This is the outer upright of a twin 12U rack frame that rides on rubber inside a road case. There are two per case, so 300 a year. Zero is the frame's front edge and the top face of its floor board. The frame is 560 deep and 537 clear in height; floor and top board take the upright in rebates 9 wide and 3 deep. Equipment rails lie along its inner face, centred for fixing 37.5 mm from the front and rear edges. Rubber mounts with M6 studs meet the outside at y 65 and 495, z 68.5 and 468.5. Corner angles cover its outside for 19.5 mm next to the floor and top boards. The two bays hold 82 kg, of which this upright carries about a quarter, with road shocks on top. Leads and cooling air must pass through it.

The rebates ask for a 9 mm panel. Birch plywood holds rivets and takes shocks, and a router cuts outline, windows and holes in one setting. It is painted black, with the glue faces masked.

The panel is 560 x 543: the clear height plus 3 mm in each rebate. The glued rebates square the frame and take the upright load off the fixings. Two windows, 228 x 104 with 5 mm corners, pass leads and air. They stay in the middle of the depth, clear of the rails.

Each rail gets three rivets 230 mm apart. About 200 N of equipment on six rivets is under 35 N each, which leaves plenty for shocks. The mounts' studs have 6.6 mm holes, and three rivets at top and bottom hold the corner angles.

CAD program (CadQuery, mm):

```python
"""Lower rack wall.

Zero is the middle of the panel, 280 behind the frame's front edge and 268.5 above
the top face of its floor board. X runs to the rear, Y up and Z through the panel.
WINDOW_Z counts from the underside of the floor board.
"""

import cadquery as cq

PLY = 9
SKIN = 1.5  # wall of the profiles, sheet of the fittings
CORNER = 5  # the router's inside corners
HOUSING = 3
RIVET_HOLE = 4.2
M6_HOLE = 6.6
DEPTH = 580
ANGLE_LINE = 20
RAIL_LINE = 27
TRIM = 12
SETBACK = TRIM - SKIN
LOW_H, LOW_Y = 537, 10  # 12U
LOW_D = DEPTH - 2 * LOW_Y
LOW_RAIL_PITCH = 230
LOW_ANGLE_PITCH = 145
LOW_MOUNTS = (430, 400)
WINDOW, WINDOW_Z = (228, 104), (165, 415)

rail_rivets = LOW_D - 2 * (SETBACK + RAIL_LINE)
angle_rivets = LOW_H + 2 * (PLY + SKIN - ANGLE_LINE)

windows = (
    cq.Workplane("XY")
    .pushPoints([(0, z - PLY - LOW_H / 2) for z in WINDOW_Z])
    .rect(*WINDOW)
    .extrude(PLY)
    .edges("|Z")
    .fillet(CORNER)
)

panel = (
    cq.Workplane("XY")
    .box(LOW_D, LOW_H + 2 * HOUSING, PLY, centered=(True, True, False))
    .cut(windows)
    .faces(">Z").workplane(origin=(0, 0, 0))
    .rarray(rail_rivets, LOW_RAIL_PITCH, 2, 3)
    .hole(RIVET_HOLE)
    .faces(">Z").workplane(origin=(0, 0, 0))
    .rarray(LOW_ANGLE_PITCH, angle_rivets, 3, 2)
    .hole(RIVET_HOLE)
    .faces(">Z").workplane(origin=(0, 0, 0))
    .rarray(*LOW_MOUNTS, 2, 2)
    .hole(M6_HOLE)
)

result = panel
```
